- Holds the glass on a sealed side lamp of a sewer crawler. Two lamps per crawler: 400 rings a year.
- Lamp body: 40 mm in diameter, aluminium. From its front shoulder, z = 0, a spigot of 35.92 mm stands 6 mm forward.
- The LED module ends flush with the spigot. Its reflector is 28 mm across at the mouth.
- Glass: toughened, 32 x 3 mm, lying directly in front of the module.
- The lamp stands out beside the camera and meets pipe walls and roots.
- 5 m of water outside; 0.6 bar of gas inside pushes outwards when the crawler is dry.
- The lamp is never opened: it is replaced whole.

Since the lamp is replaced whole, the ring needs no thread or screws and can be bonded on. It is turned from aluminium bar.

Its skirt is bored 36 mm and slides 6 mm over the spigot. Gas at 0.6 bar pushes on the glass with about 48 N, and the skirt's bond of 680 mm2 carries that at less than 0.1 MPa.

The glass sits in a 32.1 mm seat 3.5 mm deep, up against a 2 mm lip. The gas therefore presses it against metal and not on its glue line. The lip's opening is 28 mm, the same as the reflector's mouth, so it cuts off no light straight ahead and still covers 2 mm of the glass's edge.

The seat has 0.5 mm of room behind the glass. A 3 mm glass may be 0.2 mm thicker; in a seat 3 mm deep it would rest on the module, keep the ring 0.2 mm off the lamp's shoulder and take the knocks on the ring. The other 0.3 mm is for the module. The glass doesn't hold it, so the lamp's designer is asked to bed it in heat-conducting silicone, at most 0.3 mm proud of the spigot.

Outside, the ring is flush with the 40 mm body. Its front edges have 1 mm chamfers, so roots slide off and knocks land on metal, 2 mm ahead of the glass.

The model, in FreeCAD:

```python
"""Lamp ring. Here z counts from the lamp's back, so its front shoulder lies at z = 38."""

import FreeCAD as App
import Part
from FreeCAD import Vector

LAMP_D = 32
GLASS_T = 3
LAMP_ROOM = 0.5  # behind the glass, so that it never rests on the module
LAMP_OPENING = 28
SIDE_LAMP_D = 40
SIDE_LAMP_L = 44


def turned(points):
    """Revolves (diameter, z) points about z."""
    flat = [Vector(d / 2, 0, z) for d, z in points]
    profile = Part.Face(Part.makePolygon(flat + flat[:1]))
    return profile.revolve(Vector(0, 0, 0), Vector(0, 0, 1), 360)


def make_lamp_ring():
    z = SIDE_LAMP_L
    lip = z + LAMP_ROOM + GLASS_T
    edge = 0.3  # chamfer at the back
    front = 1  # chamfer at the front
    return turned([
        (36, z - 6 + edge),
        (36 + 2 * edge, z - 6),
        (SIDE_LAMP_D - 2 * edge, z - 6),
        (SIDE_LAMP_D, z - 6 + edge),
        (SIDE_LAMP_D, lip + 2 - front),
        (SIDE_LAMP_D - 2 * front, lip + 2),
        (LAMP_OPENING + 2 * front, lip + 2),
        (LAMP_OPENING, lip + 2 - front),
        (LAMP_OPENING, lip),
        (LAMP_D + 0.1, lip),
        (LAMP_D + 0.1, z),
        (36, z),
    ])


result = make_lamp_ring()
Part.show(result)
```
